In the base of a robot a loop of cable coils and uncoils each time the robot swings. It lies on a painted steel bottom plate and would wear through its braid. Provide a surface for it to slide on.

- The space is walled. In plan, from the turning axis, it is 600 mm wide from y = -182 to 182, 500 mm wide back to y = -345, and narrows to 368 mm at y = 332.
- A round wall inside it ends 8.6 mm above the bottom plate. The 31 mm bundle must not slip under it.
- The bottom plate comes off downward for service. Loose screws in here would end up in the loop.
- 5 to 40 °C, dusty, no lubricant.
- 400 a year.

Low friction without grease points to acetal. A sheet of 3 mm lies flat by its own weight and leaves 5.6 mm under the round wall, far less than the bundle.

It has no holes and no fasteners. The outline follows the walls of the space with a 2 mm gap all round, so the walls keep it in place and nothing can work loose. The gap is needed: acetal grows about 0.11 mm per metre and degree, which is 1.5 mm over the 673 mm length when a sheet cut at 20 °C warms to 40. The two gaps together give 4 mm.

Laser cutting gives this outline without a tool. At service the sheet comes down with the bottom plate and is simply lifted off.

CAD program (CadQuery, mm):

```python
"""Glide sheet."""

import cadquery as cq

BASE_ROOM_PLAN = [(250, -345, 14), (250, -190, 14), (300, -182, 14), (300, 182, 14), (250, 190, 14), (245, 290, 30), (184, 332, 30)]
GLIDE_T, GLIDE_ROOM = 3, 2  # the sheet on which the cable loop slides


def both_sides(half):
    return half + [(-x, y, r) for x, y, r in reversed(half)]


def rounded(corners):
    """A polygon through (x, y, corner radius), anticlockwise."""
    outline = cq.Wire.makePolygon([cq.Vector(x, y, 0) for x, y, _ in corners], close=True)
    for x, y, radius in corners:
        spot = cq.Vector(x, y, 0)
        corner = min(outline.Vertices(), key=lambda v: (v.Center() - spot).Length)
        outline = outline.fillet2D(radius, [corner])
    return outline


result = (
    cq.Workplane("XY")
    .add(rounded(both_sides(BASE_ROOM_PLAN)))
    .toPending()
    .offset2D(-GLIDE_ROOM)
    .extrude(GLIDE_T)
)
```
